A switch's hand lever sits on the end of a shaft, on the right side. This part joins lever and shaft.

- Datum: the shaft's axis at the part's inner end; distances run outward.
- The 14 mm shaft enters by 19 mm.
- A 5 mm pin, 20 mm long, is already pressed through the shaft at 3 mm. It carries the torque.
- The shaft has an M6 cross thread at 12 mm, parallel to the pin. A screw there, with a 10 mm head, goes in from behind and keeps the lever on.
- The lever rod is 15 mm thick. Its axis crosses the shaft's at 32 mm, square to the pin, and leans outward by 11°.
- The hand can load the lever with 38 N m against either stop.
- The lever is earthed through this part.
- It must come off with a screwdriver.
- 10,000 are made a year.

The pin is in the shaft before the lever goes on, so the socket has two notches, open at its mouth, that slide over it. They are 5.2 mm wide for the 5 mm pin. The wall there is 2.9 mm thick and the pin bears at a mean radius of 8.55 mm: 38 N m / 17.1 mm = 2.2 kN a side, or 153 MPa on 2.9 x 5 mm. S355 stands that and can be welded to the rod.

The body is turned from 20 mm bar, 45 mm long. Its 14.2 mm bore is 20 mm deep, so the shaft's end doesn't touch bottom.

The screw carries no torque: it keeps the socket from sliding off and presses it on the shaft for the earth. It passes a 6.6 mm hole, and a 10.5 mm spot face gives its head a flat seat on the round bar.

Socket and rod are painted after welding, and paint in the joint would cut the lever's earth. So the bore and the spot face are masked with silicone plugs and stay bare: the screw draws the bore against the shaft's bright end, metal on metal.

A 15.1 mm seat, milled at 11° down to the axis, locates the rod for welding. A shallow slit runs back from the mouth.

CAD program (OpenSCAD, mm):

```openscad
// Socket. Its mouth is x = 0, and the rod stands toward +y.
// Painted after welding: mask the bore and the screw's spot face, which earth the lever.

$fn = 96;
eps = 0.01;

M6_CLEAR = 6.6;
LEVER_X = 200;
LEVER_LEAN = 11;
SOCKET_X = 168;
SOCKET_L = 45;
SOCKET_D = 20;
SOCKET_BORE = 14.2;
DRIVE_NOTCH_W = 5.2;
SLIT_W = 1.5;
SLIT_L = 12.5;
SLIT_Y = (DRIVE_NOTCH_W - SLIT_W) / 2;
SOCKET_DEPTH = 20;
SLIT_DEPTH = 1;
DRIVE_PIN_X = 3;
// a screw from behind, tapped into the shaft, keeps the socket on
LEVER_SCREW_X = 12;
SPOT_D = 10.5;
SPOT_DEPTH = 1.4;
DRILL_POINT = SOCKET_BORE / 2 * tan(20);
ROD_SEAT = 15.1;
CHAMFER = 0.5;

// A slot along x, centred on the origin
module slot(centres, width) {
    hull()
        for (x = [-centres / 2, centres / 2])
            translate([x, 0]) circle(d = width);
}

module body() {
    r = SOCKET_D / 2;
    rotate([0, 90, 0])
        rotate_extrude()
            polygon([
                [0, 0], [r - CHAMFER, 0], [r, CHAMFER],
                [r, SOCKET_L - CHAMFER], [r - CHAMFER, SOCKET_L], [0, SOCKET_L]
            ]);
}

module bore() {
    rotate([0, 90, 0])
        rotate_extrude()
            polygon([
                [0, -eps], [SOCKET_BORE / 2, -eps],
                [SOCKET_BORE / 2, SOCKET_DEPTH], [0, SOCKET_DEPTH + DRILL_POINT]
            ]);
}

module drive_notch() {
    linear_extrude(2 * SOCKET_D, center = true)
        slot(2 * DRIVE_PIN_X, DRIVE_NOTCH_W);
}

module slit() {
    translate([0, SLIT_Y, SOCKET_D / 2 - SLIT_DEPTH])
        linear_extrude(SOCKET_D)
            slot(2 * SLIT_L - SLIT_W, SLIT_W);
}

module lever_screw() {
    translate([LEVER_SCREW_X, 0, -SOCKET_D / 2 - eps]) {
        cylinder(d = M6_CLEAR, h = SOCKET_D / 2 + eps);
        cylinder(d = SPOT_D, h = SPOT_DEPTH + eps);
    }
}

module rod_seat() {
    translate([LEVER_X - SOCKET_X, 0, 0])
        rotate([0, 0, -LEVER_LEAN])
            rotate([-90, 0, 0])
                cylinder(d = ROD_SEAT, h = SOCKET_D);
}

difference() {
    body();
    bore();
    drive_notch();
    slit();
    lever_screw();
    rod_seat();
}
```
